Datum: the pivot, a 3 mm pin lying across a vertical pole, 12 mm from the pole's axis.

- Job: pressed down by a finger, it clamps the pole through a soft pad; lifted, it frees it.
- Pad: its free back face is 3.8 mm from the datum, toward the pole. Pole and pin give way by 0.25 mm in all before the pad is squeezed. Wanted: 0.7 to 0.8 mm of squeeze when shut, none when open.
- It must stay shut by itself.
- Slot: 5.3 mm wide.
- Stops: shut, a wall 3.8 mm from the datum toward the pole, 4 to 6.5 mm below it. Open, 105° further, a face 3.9 mm from the datum on the lever's outer side.
- Below the slot, the pole's housing comes within 4 mm of the datum.
- Shutting it may take at most 30 N at the tip. A finger may push with 50 N against either stop.
- 50,000 a year, for indoor use.

Glass-filled nylon, PA6-GF30, is stiff enough for a slim arm, and one moulding gives cam, stops and handle.

The cam is a 3.5 mm radius set 1.5 mm off the pivot. Shut, it stands 30° past dead centre and reaches 4.8 mm. That is 1.0 mm into the pad's place, or 0.75 mm of squeeze after the play. Its peak is 5.0 mm, so the pad must be squeezed 0.2 mm more before the lever can open. Turned by 105° it reaches 3.89 mm, and the pad comes free by 0.16 mm.

A flat heel meets the wall when shut; a flat back 3.9 mm out meets the other stop.

The arm is 5 mm wide and tapers from 4.5 to 3.8 mm. At its root, 50 N × 24.4 mm gives about 76 MPa, which the nylon still bears at some 110 MPa when moist. The tip turns outward by 50° so that a finger gets under it. It lies 31.8 mm below the pivot, so that shutting takes an estimated 20 N, and 29 N at the tight end, just within the limit. With an arm 6 mm shorter, the tight end would take 36 N and miss the limit by 6 N.

The part in FreeCAD (millimetres):

```python
"""Cam lever."""

from math import acos, atan2, cos, degrees, radians, sin, tan
import FreeCAD as App
import Part
from FreeCAD import Vector

DRAFT = 1
EDGE_R = 0.7  # rounded edges
SLOT_FLOOR = 8.2
PIVOT_X = 12
LEVER_W, LEVER_HOLE = 5, 3.2
CORE_HOLE, CORE_AT = 2.2, (0.1, -4.3)  # cores out the head
CAM_R, CAM_THROW, PAST_CENTRE = 3.5, 1.5, 30  # shut, the eccentric has dropped 0.2 past dead centre
CAM_FROM = 55  # where the cam's track begins
ARM_OUT, ARM_ROOT_T, ARM_T = 2, 4.5, 3.8
ARM_ROOT, ARM_L = 7.4, 28  # long enough to shut with less than 30 N at the tip
TIP_R, TIP_ANGLE = 5, 50
HEEL_L = 6.4  # shut, the heel lies on the slot's floor
BACK_X, BACK_FROM, BACK_TO = 3.9, 2.6, 5.6  # open, the back lies on the other stop
CAM_X, CAM_Z = -CAM_THROW * cos(radians(PAST_CENTRE)), CAM_THROW * sin(radians(PAST_CENTRE))

heel, arm_x = SLOT_FLOOR - PIVOT_X, ARM_OUT - ARM_T / 2
cam_to = 180 + degrees(acos((CAM_X - heel) / CAM_R))
UP = Vector(0, 0, 1)


def polar(centre, r, angle):
    """The point at an angle on a circle."""
    return centre + Vector(r * cos(radians(angle)), r * sin(radians(angle)), 0)


def inward(a, b):
    """The angle square to the side from a to b, into the lever."""
    return degrees(atan2(a.x - b.x, b.y - a.y))


cam = Vector(CAM_X, CAM_Z, 0)
bend = Vector(arm_x + TIP_R, -ARM_L, 0)
tip_to = 180 + TIP_ANGLE
tip = polar(bend, TIP_R, tip_to)
inner_r, outer_r = TIP_R - ARM_T / 2, TIP_R + ARM_T / 2

# the back's arc runs on from the cam without a kink
back_from, back_to = Vector(BACK_X, -BACK_FROM, 0), Vector(BACK_X, -BACK_TO, 0)
cam_end = polar(cam, CAM_R, CAM_FROM)
chord = back_from - cam_end
back_r = -chord.dot(chord) / (2 * chord.dot(polar(Vector(), 1, CAM_FROM)))
back = polar(cam_end, -back_r, CAM_FROM)
back_end = degrees(atan2(back_from.y - back.y, back_from.x - back.x))

root_out = Vector(ARM_OUT, -ARM_ROOT, 0)
arm_in = Vector(ARM_OUT - ARM_T, -ARM_L, 0)
root_in = Vector(ARM_OUT - ARM_ROOT_T, -ARM_ROOT, 0)
heel_end = Vector(heel, -HEEL_L, 0)
back_slope = inward(back_to, root_out)
arm_slope = inward(arm_in, root_in)
heel_slope = inward(root_in, heel_end)

# clockwise: centre, radius, start and end angle; a corner has no radius, and straight sides join them
outline = [
    (cam, CAM_R, cam_to, CAM_FROM),
    (back, back_r, CAM_FROM, back_end),
    (back_from, 0, 180 + back_end, 180),
    (back_to, 0, 180, back_slope),
    (root_out, 0, back_slope, 180),
    (bend, inner_r, 180, tip_to),
    (tip, ARM_T / 2, tip_to + 180, tip_to),
    (bend, outer_r, tip_to, 180),
    (arm_in, 0, 0, arm_slope),
    (root_in, 0, arm_slope, heel_slope),
    (heel_end, 0, heel_slope, 0),
    (polar(cam, CAM_R, cam_to), 0, 0, cam_to - 180),
]


def ends(centre, r, start, end, inset, z):
    """Both ends of an arc or corner of the outline, moved into the lever and up."""
    centre = centre + UP * z
    if r == 0 and end < start:  # an outer corner stays sharp
        point = polar(centre, inset / cos(radians((start - end) / 2)), (start + end) / 2)
        return point, point
    r += inset if end > start else -inset
    return polar(centre, r, start), polar(centre, r, end)


# one half of the lever, lying on its middle plane
half_w = LEVER_W / 2
draft_in = half_w * tan(radians(DRAFT))
low = [ends(*arc, 0, 0) for arc in outline]
high = [ends(*arc, draft_in, half_w) for arc in outline]

walls, low_edges, high_edges = [], [], []
for i, (centre, r, start, end) in enumerate(outline):
    a, b = low[i - 1][1], low[i][0]
    c, d = high[i][0], high[i - 1][1]
    if a.distanceToPoint(b) > 1e-6:
        walls.append(Part.Face(Part.makePolygon([a, b, c, d, a])))
        low_edges.append(Part.makeLine(a, b))
        high_edges.append(Part.makeLine(d, c))
    if r > 0 or end > start:
        first, last = min(start, end), max(start, end)
        k = 0 if start < end else 1
        slope = Part.makeLine(low[i][k], high[i][k])
        walls.append(slope.revolve(centre, UP, last - first))
        high_r = r + draft_in if end > start else r - draft_in
        high_edges.append(Part.makeCircle(high_r, centre + UP * half_w, UP, first, last))
        if r > 0:
            low_edges.append(Part.makeCircle(r, centre, UP, first, last))

caps = [Part.Face(Part.Wire(low_edges)), Part.Face(Part.Wire(high_edges))]
half = Part.Solid(Part.Shell(walls + caps))
side = max(half.Faces, key=lambda face: face.CenterOfMass.z)
half = half.makeFillet(EDGE_R, side.Edges)

holes = [
    Part.makeCylinder(LEVER_HOLE / 2, 2 * LEVER_W, Vector(0, 0, -LEVER_W)),
    Part.makeCylinder(CORE_HOLE / 2, 2 * LEVER_W, Vector(*CORE_AT, -LEVER_W)),
]
for hole in holes:
    half = half.cut(hole)

lever = half.fuse(half.mirror(Vector(), UP))

result = lever.rotated(Vector(), Vector(1, 0, 0), 90)
Part.show(result)
```
